Behind a floor scrubber's roller lies a removable litter tray. Design what carries it.

Datum: the line of two M4 threads in the deck hood's flat top, at 60 mm left and right of the middle. Distances in mm, rearward and up.

- The hood ends 7 behind the line and is 13 deep there.
- The tray is 360 long. It spans from -8 to 32 rearward and from -82 to -10 in height. Above -58 its front is cut away along a slope, from -2 rearward there to 19 at the top, which clears the hood.
- Under its floor, at 16 rearward and in the middle, it has a pip of 6 mm diameter and 2 mm height. The pip must keep the tray from sliding out sideways until it is lifted 2.5 mm.
- Five 4 mm drains in its floor, at 1 rearward and spread over 256, must stay open.
- The tray weighs up to 1 kg with wet litter.
- The floor is at -94, and the deck may sink 6 mm.
- Wet surroundings; 1,500 a year.

A kilogram is little, so a thin folded strip will do: 2 mm aluminium 5052, laser-cut, bent twice, tumbled and powder-coated.

In section it is a C. The top flange lies on the hood under two M4 screws, the back wall drops just behind the tray, and a shelf runs forward under it. The tray's weight acts about 21 mm ahead of the wall. That makes 0.2 N m on a section 280 mm wide, or about 1 MPa.

The shelf stops 1 mm short of the drains, so they drip freely. A 7 mm hole takes the 6 mm pip. Lifting the tray by 2.5 mm frees it, and above the tray there are 10 mm to do so.

The strip is 280 mm long, shorter than the tray, which is stiff enough to overhang 40 mm at each end. The shelf's underside is 10 mm above the floor and keeps 4 mm when the deck has sunk.

CAD program (FreeCAD, mm):

```python
"""Tray cradle. The origin is on the floor under the middle of the drive axle, with x rearward and z up; the line of the two M4 threads lies at x = -120, z = 94."""

import FreeCAD as App
import Part
from FreeCAD import Vector

SIDES = (-1, 1)  # left, right
HOOD_TOP = 94
TRAY_X = (-128, -88)
TRAY_Z = (12, 84)
TRAY_PIP = (-104, 0)
CLEARANCE = {"M4": 4.5}


def bend(shape, x, radius):
    """Rounds the edges along y that lie at this x."""
    edges = [e for e in shape.Edges if abs(e.CenterOfMass.x - x) < 1e-4 and abs(e.CenterOfMass.y) < 1e-4]
    return shape.makeFillet(radius, edges)


t = 2
back = TRAY_X[1] + 1.2
inside, outside = back - t / 2, back + t / 2

# Sheet with square bends of one thickness inside radius
outline = [
    (-127, HOOD_TOP),
    (-127, HOOD_TOP + t),
    (outside, HOOD_TOP + t),
    (outside, TRAY_Z[0] - t),
    (TRAY_X[0] + 12, TRAY_Z[0] - t),
    (TRAY_X[0] + 12, TRAY_Z[0]),
    (inside, TRAY_Z[0]),
    (inside, HOOD_TOP),
]
points = [Vector(x, -140, z) for x, z in outline]
cradle = Part.Face(Part.makePolygon(points + points[:1])).extrude(Vector(0, 280, 0))
cradle = bend(cradle, outside, 2 * t)
cradle = bend(cradle, inside, t)

holes = [Part.makeCylinder(7 / 2, TRAY_Z[0] + 1, Vector(*TRAY_PIP, 0))]
holes += [Part.makeCylinder(CLEARANCE["M4"] / 2, 9, Vector(-120, s * 60, HOOD_TOP - 6)) for s in SIDES]

result = cradle.cut(holes)
Part.show(result)
```
